A slope mower's petrol leaves its tank high in the front wall, so a tube inside must reach down to the sump. Take the outlet's axis at the wall's inner face as datum. The outlet has a socket there, 8.1 mm in diameter and 5 mm deep. The tank is 66 mm deep from front to back; the sump's flat floor, about 60 mm wide, is centred 90 mm to one side of the outlet and 153 mm below it. The tube must draw the last petrol on a bank yet leave sediment behind, for an engine that burns about 2 litres an hour and shakes the tank. We build 300 tanks a year.

One bend is enough. The tube runs straight back from the socket, turns 90 degrees, and then slants down and sideways in the tank's middle plane to the centre of the sump. There the mouth is equally far from front and back walls, so it stays wet as long uphill as downhill.

The tube is 8 mm steel with a 1 mm wall; it fits the 8.1 mm socket and can be welded there. Its 6 mm bore passes 2 litres an hour at about 20 mm/s, so suction loss is negligible.

The bend's radius is 20 mm, two and a half diameters, which a plain bender makes without flattening the tube. It leaves 13 mm straight between socket and bend.

The mouth's centre stands 6 mm above the sump's floor and its lowest lip about 4 mm, over the sediment. The tube is phosphated with the tank.

The model, in CadQuery:

```python
"""Pick-up tube. Origin: its end in the outlet."""

import math
import cadquery as cq

SHEET = 2  # the tank's walls
TANK_HALF = 220
TANK_DEEP = 70
TANK_END_H, TANK_LANDING, TANK_SLOPE, SUMP_HALF = 41, 15, 37, 30
SUMP_DEEP = TANK_END_H + (TANK_HALF - TANK_LANDING - SUMP_HALF) * math.tan(math.radians(TANK_SLOPE))
OUTLET_X = 90
OUTLET_DOWN = 19
OUTLET_SOCKET = 5
DIP_D = 8
DIP_WALL = 1
DIP_R = 20
DIP_GAP = 7
DIP_FEED = TANK_DEEP / 2 - SHEET + OUTLET_SOCKET
DIP_FALL = (-OUTLET_X, OUTLET_DOWN + DIP_GAP - SUMP_DEEP)

# the tube's own plane: x along the feed, y down the fall
way = (
    cq.Workplane(cq.Plane(origin=(0, 0, 0), xDir=(0, 1, 0), normal=(DIP_FALL[1], 0, -DIP_FALL[0])))
    .moveTo(0, 0)
    .lineTo(DIP_FEED - DIP_R, 0)
    .tangentArcPoint((DIP_FEED, DIP_R), relative=False)
    .lineTo(DIP_FEED, math.hypot(*DIP_FALL))
    .wire()
)

tube = (
    cq.Workplane("XZ")
    .circle(DIP_D / 2)
    .circle(DIP_D / 2 - DIP_WALL)
    .sweep(way)
)

result = tube
```
